A heavy pump pipe slides fore and aft on rollers between two side beams; this is one of them. Distances run rearward from the front roller's axis.

- Four roller pins, with 30 mm tails, at 0, 230, 465 and 700 mm on the beam's mid-height. Roller middles stand 22 mm from the beam's inner face.
- Up to 10 kN vertically on the front roller.
- The beam rests on two arm plates, 60 mm wide overall, from 410 to 630 mm.
- A slide cylinder's bracket stands on top at 365 mm. It pushes along the beam with up to 31 kN, 140 mm above the beam's middle and 63 mm to its inner side.
- Two 12 mm hoses must rise through the beam near 510 mm.
- Outdoor use; 80 a year.

Bending comes from two directions and the rollers, which carry their load 62 mm beside the beam's middle, add twist, so a closed section fits best. I saw 846 mm from 120 × 80 × 5 S355 tube, which needs no long welds.

Adding the worst cases at the arms: roller load 10 kN × 410 mm gives 70 MPa, the cylinder's height 74 MPa, its side offset 42 MPa and its direct push 17 MPa. The sum is about 203 MPa, well under yield.

The 80 mm width leaves 10 mm on each side of the arms for welds. It also holds every pin in two walls, so the pin cannot rock in one thin wall. The pin holes are drilled in line after the cradle is welded, which keeps the rollers true. Two 18 mm holes, 28 mm apart, pass through top and bottom for the hoses and their grommets.

The part in build123d (millimetres):

```python
"""Cradle beam. x runs rearward from a point 60 mm behind the front roller's axis; y and z are measured from the middle of the section."""

from functools import cache
from build123d import *

DOWN = (Align.CENTER, Align.CENTER, Align.MAX)
BEAM_W = 80
BEAM_H = 120
BEAM_WALL = 5
BEAM_R = 10
BEAM_FROM = -131
BEAM_L = 846
GUIDE_U = (-60, 170, 405, 640)
GUIDE_TAIL = 30
HOSE_WAYS, HOSE_WAY_D = (436, 464), 18  # where the slide cylinders' hoses rise through the beams


def sunk(diameter, depth):
    """A flat-bottomed hole under each location in hand."""
    Cylinder(diameter / 2, depth, align=DOWN, mode=Mode.SUBTRACT)


def facing(point, way):
    """A location at point whose z points along way."""
    return Location(Plane(point, z_dir=way))


@cache
def make_cradle_beam():
    with BuildPart() as part:
        with BuildSketch(Plane.YZ.offset(BEAM_FROM)):
            RectangleRounded(BEAM_W, BEAM_H, BEAM_R)
            RectangleRounded(BEAM_W - 2 * BEAM_WALL, BEAM_H - 2 * BEAM_WALL, BEAM_R - BEAM_WALL, mode=Mode.SUBTRACT)
        extrude(amount=BEAM_L)
        with Locations(*[facing((u, BEAM_W / 2, 0), (0, 1, 0)) for u in GUIDE_U]):
            sunk(GUIDE_TAIL, BEAM_W)  # drilled in line through the welded cradle; the guide pins are welded into both walls, and ground flush
        with Locations(*[(u, 0, BEAM_H / 2) for u in HOSE_WAYS]):
            sunk(HOSE_WAY_D, BEAM_H)
    return part.part


result = make_cradle_beam()
```
